- A level wind moves a sheave sideways so that a 14 mm tether lies evenly on its drum. Two of these plates, 42 mm apart, fork the sheave and push it along its axle.
- Datum: the axle's centre, x aft, z up.
- Sheave: 320 mm diameter, 40 mm wide, on a fixed 40 mm axle.
- Lead nut at (-180, 0): 28 mm barrel, flange with two M5 screws at x ±20 from its centre.
- Guide bush at (-180, -65): 40 mm diameter, 112 mm long, through both plates; two M5 screws at x ±25.5.
- Bell mouth clamped between the plates by M8 bolts at (190, -22) and (200, -81).
- The tether must not jump its groove when slack.
- Load: up to 1.8 kN sideways at the bell mouth.
- The boat's transom crosses below at x = -96 to -88, where a notch has its floor at z = -145. Salt spray. 40 a year.

One drawing serves both sides if every hole goes through both plates, so the pair is identical. Each is laser-cut from 8 mm 5052-H32, enough for M5 threads to hold the flanges of nut and bush.

The outline reaches from the lead screw, round the sheave, to the bell mouth. Where it crosses the transom its lower edge is at z = -65, 80 mm above the notch's floor.

The holes for nut and bush are close, at 28.4 and 40.2 mm. The axle's hole is 41 mm: it slides freely, yet keeps the carriage from swinging about the guide bar.

Six 9 mm holes take M8 bolts. Two clamp the bell mouth and two tie the front. The last two carry 20 mm spacers that stand 2 mm off the sheave's rim, too close for a 14 mm tether to slip out.

The part in FreeCAD (millimetres):

```python
"""Carriage plate. Two of them fork the sheave, push it along its axle and clamp the bell mouth.

Drawn in the boat's x and z: the axle's centre is at x = 5760, z = 2340. The plate's middle is at y = 0."""

import math
import FreeCAD as App
import Part
from FreeCAD import Vector

X = Vector(1, 0, 0)
Y = Vector(0, 1, 0)
SIDES = (-1, 1)  # fore and aft of a centre
CLEAR = {3: 3.4, 4: 4.5, 5: 5.5, 6: 6.6, 8: 9, 10: 11, 12: 13.5, 14: 15.5, 22: 22.5}  # ISO 273, but 22 is for a panel fitting
SEAM = 0.1  # clearance all round the guide bush
TETHER_D = 14
LEAD_AT = (5580, 2340)
GUIDE_AT = (5580, 2275)
GUIDE_BUSH = (40, 112)
GUIDE_BOLT = 25.5
SHEAVE_AT = (5760, 2340)
SHEAVE_D = 320
SHEAVE_ROOT = 20 * TETHER_D
AXLE_D = 40
CARRIAGE_T = 8
CARRIAGE = [(5542, 2205), (5620, 2205), (5650, 2275), (5780, 2275), (5895, 2232), (5983, 2247), (5966, 2345), (5892, 2484), (5785, 2534), (5740, 2530), (5542, 2415)]
SPACER_D, KEEPER_ANGLES, CARRIAGE_TIES = 20, (5, 40), ((5590, 2226), (5575, 2395))  # the keepers stand 2 off the sheave's rim, aft of upright
ON_SHEAVE, WRAP = (SHEAVE_ROOT + TETHER_D) / 2 + 0.2, (2.2, 80)  # the tether's radius there; where it meets and leaves the sheave, from upright
BELL_RUN = 110
BELL_BOLTS = ((36, -55), (36, 5))
NUT_BOLT = 20


def polar(radius, degrees, z=0):
    return Vector(radius * math.cos(math.radians(degrees)), radius * math.sin(math.radians(degrees)), z)


def rod(at, way, d, length):
    return Part.makeCylinder(d / 2, length, Vector(*at), way)


def outline(y, points):
    """A closed polygon in x and z, at that y."""
    corners = [Vector(x, y, z) for x, z in points]
    return Part.Face(Part.makePolygon([*corners, corners[0]]))


def about(at, offsets):
    return [(at[0] + x, at[1] + z) for x, z in offsets]


NUT_BOLTS = about(LEAD_AT, [(s * NUT_BOLT, 0) for s in SIDES])
GUIDE_BOLTS = about(GUIDE_AT, [(s * GUIDE_BOLT, 0) for s in SIDES])
SPACERS = [*CARRIAGE_TIES, *about(SHEAVE_AT, [(at.y, at.x) for at in (polar((SHEAVE_D + SPACER_D) / 2 + 2, a) for a in KEEPER_ANGLES)])]
BELL_WAY = App.Rotation(Y, WRAP[1]).multVec(X)
BELL_ACROSS = BELL_WAY.cross(Y)
BELL = Vector(SHEAVE_AT[0], 0, SHEAVE_AT[1]) + BELL_ACROSS * ON_SHEAVE + BELL_WAY * BELL_RUN
CARRIAGE_BOLTS = [*SPACERS, *[(at.x, at.z) for at in (BELL + BELL_ACROSS * x + BELL_WAY * z for x, z in BELL_BOLTS)]]

holes = [(LEAD_AT, 28.4), (GUIDE_AT, GUIDE_BUSH[0] + 2 * SEAM), (SHEAVE_AT, AXLE_D + 1), *[(at, CLEAR[8]) for at in CARRIAGE_BOLTS], *[(at, 5) for at in (*NUT_BOLTS, *GUIDE_BOLTS)]]
plate = outline(-CARRIAGE_T / 2, CARRIAGE).extrude(Y * CARRIAGE_T)
plate = plate.makeFillet(12, [e for e in plate.Edges if e.BoundBox.YLength > CARRIAGE_T / 2])
plate = plate.cut([rod((x, -CARRIAGE_T, z), Y, d, 2 * CARRIAGE_T) for (x, z), d in holes])

result = plate
Part.show(result)
```
